Please design the piston rod that tilts an underwater camera. It hangs straight down out of its cylinder.

From the piston's underside to the centre of the cradle's pin is 141.6 mm. A separate eye takes up the last 13 mm, and screws in with an M10 stud 13 mm long. The piston is 16 mm long and tapped M10 right through. The gland has seals and guides for a 16 mm rod; it goes on from the piston's end, before the piston. When fully drawn in, the eye's centre is still 29 mm below the gland.

The piston pushes with up to 6.5 kN. At full extension the eye is also pushed sideways with 1.3 kN, 103.5 mm below the lower guide. Someone must be able to hold the rod while the eye is tightened. Wet with seawater and oil in turn; 30 a year.

Bending nearly uses up the rod. At the lower guide, 1.3 kN x 103.5 mm = 135 N m; in a 15.94 mm bar that is 340 MPa, and the thrust adds 33. Cold-drawn 316 with 380 MPa proof just carries it. A 14 mm rod would see about 540 MPa.

The body is 128.6 mm long, which is 141.6 less the eye's 13. It is plain bar between two threads, so it can be ground over its length for the seals.

The piston's end has an M10 stud, 13 mm long, behind a shoulder that takes the thrust. A 30° ramp there, 0.9 mm a side, lets the gland's seals slide on uncut. The other end is tapped M10, 16 mm deep, so the eye's stud can't bottom.

Two flats, 14 mm across and 6 mm long, take a spanner next to the eye. Fully drawn in, they end 10 mm short of the gland, so the wiper never meets them.

The part in build123d (millimetres):

```python
"""Tilt rod, drawn upside down: its shoulder, at the piston's underside, is z = 0, and Z points to the eye, which hangs below."""

import math
from build123d import *

FIT = 0.06  # running play, taken off the shaft
LEAD = 0.5  # lead-in chamfer
RAMP, RAMP_ANGLE = 0.9, 30  # lead-in for the gland's seals, a side: their lips meet the slope and no edge
RAMP_L = RAMP / math.tan(math.radians(RAMP_ANGLE))
PITCH = {4: 0.7, 5: 0.8, 6: 1, 8: 1.25, 10: 1.5}  # ISO 261 coarse
DRILL_POINT = 118
ROD_D = 16
ROD_THREAD = 10
ROD_STUD = 13
ROD_RELIEF = 2.5
ROD_FLATS, ROD_FLATS_L = 14, 6  # a spanner holds the rod while its eye is tightened; they never reach the wiper
TILT_GLAND_TOP = -129
TILT_NOSE_UP = 31.6
TILT_PISTON_Z = TILT_GLAND_TOP + TILT_NOSE_UP  # with the cradle level
TILT_Z = -239
TILT_EYE_NECK = 13
LOW = (Align.CENTER, Align.CENTER, Align.MIN)
HIGH = (Align.CENTER, Align.CENTER, Align.MAX)
SIDES = (-1, 1)


def steps(*lengths):
    """Half section of a turned shape along Z, from lengths (diameter, from, to)."""
    with BuildSketch(Plane.XZ) as sketch:
        for d, start, end in lengths:
            with Locations((0, min(start, end))):
                Rectangle(d / 2, abs(end - start), align=(Align.MIN, Align.MIN))
    return sketch.sketch


def profile(*points):
    """Half section of a turned shape along Z, through points (diameter, z)."""
    with BuildSketch(Plane.XZ) as sketch:
        Polygon(*[(d / 2, z) for d, z in points], align=None)
    return sketch.sketch


def rims(builder, *spots):
    """The circular edges round Z at spots (diameter, z)."""
    circles = builder.edges().filter_by(GeomType.CIRCLE)
    return [e for e in circles for d, z in spots if abs(2 * e.radius - d) < 1e-3 and (e.arc_center - Vector(0, 0, z)).length < 1e-3]


def point_of(d):
    return d / 2 / math.tan(math.radians(DRILL_POINT / 2))


def core_of(d):
    """The tap drill of a coarse thread."""
    return round(d - PITCH[d] + 0.01, 1)


def under_tap(d, depth):
    """How deep a blind thread is drilled."""
    return depth + math.ceil(3 * PITCH[d])


def drilled(d, depth):
    """A drilled hole with its point, from the origin down."""
    with BuildPart() as hole:
        revolve(profile((0, 0), (0, -depth - point_of(d)), (d, -depth), (d, 0)), Axis.Z)
    return hole.part


def tapped(d, depth):
    """A blind tapped hole, from the origin down."""
    with BuildPart() as hole:
        Cylinder(d / 2, depth, align=HIGH)
        add(drilled(core_of(d), under_tap(d, depth)))
    return hole.part


def facing(origin, way, x_dir=None):
    """A place at origin whose Z points that way."""
    return Plane(origin=origin, x_dir=x_dir, z_dir=way).location


def outward(x, half, z):
    """The two places at y = -half and y = +half, with Z pointing away from the middle."""
    return [facing((x, s * half, z), (0, s, 0), (1, 0, 0)) for s in SIDES]


def relief_of(d, pitch):
    """The diameter of the undercut behind a male thread."""
    return round(d - 1.4 * pitch, 1)


def rod_stud():
    """The M10 stud of a rod or eye, from its shoulder on z = 0 down."""
    with BuildPart() as stud:
        revolve(steps((relief_of(ROD_THREAD, PITCH[ROD_THREAD]), -ROD_RELIEF, 0), (ROD_THREAD, -ROD_STUD, -ROD_RELIEF)), Axis.Z)
        chamfer(rims(stud, (ROD_THREAD, -ROD_STUD)), 2 * LEAD)
    return stud.part


ROD_TAP = ROD_STUD + 3
TILT_ROD_L = TILT_PISTON_Z - TILT_Z - TILT_EYE_NECK
length = TILT_ROD_L

d = ROD_D - FIT
with BuildPart() as rod:
    revolve(profile((0, 0), (d - 2 * RAMP, 0), (d, RAMP_L), (d, length - LEAD), (d - 2 * LEAD, length), (0, length)), Axis.Z)
    add(rod_stud())
    with Locations((0, 0, length)):
        add(tapped(ROD_THREAD, ROD_TAP), mode=Mode.SUBTRACT)
    with Locations(*outward(0, ROD_FLATS / 2, length)):
        Box(ROD_D, 2 * ROD_FLATS_L, ROD_D, align=LOW, mode=Mode.SUBTRACT)

result = rod.part
```
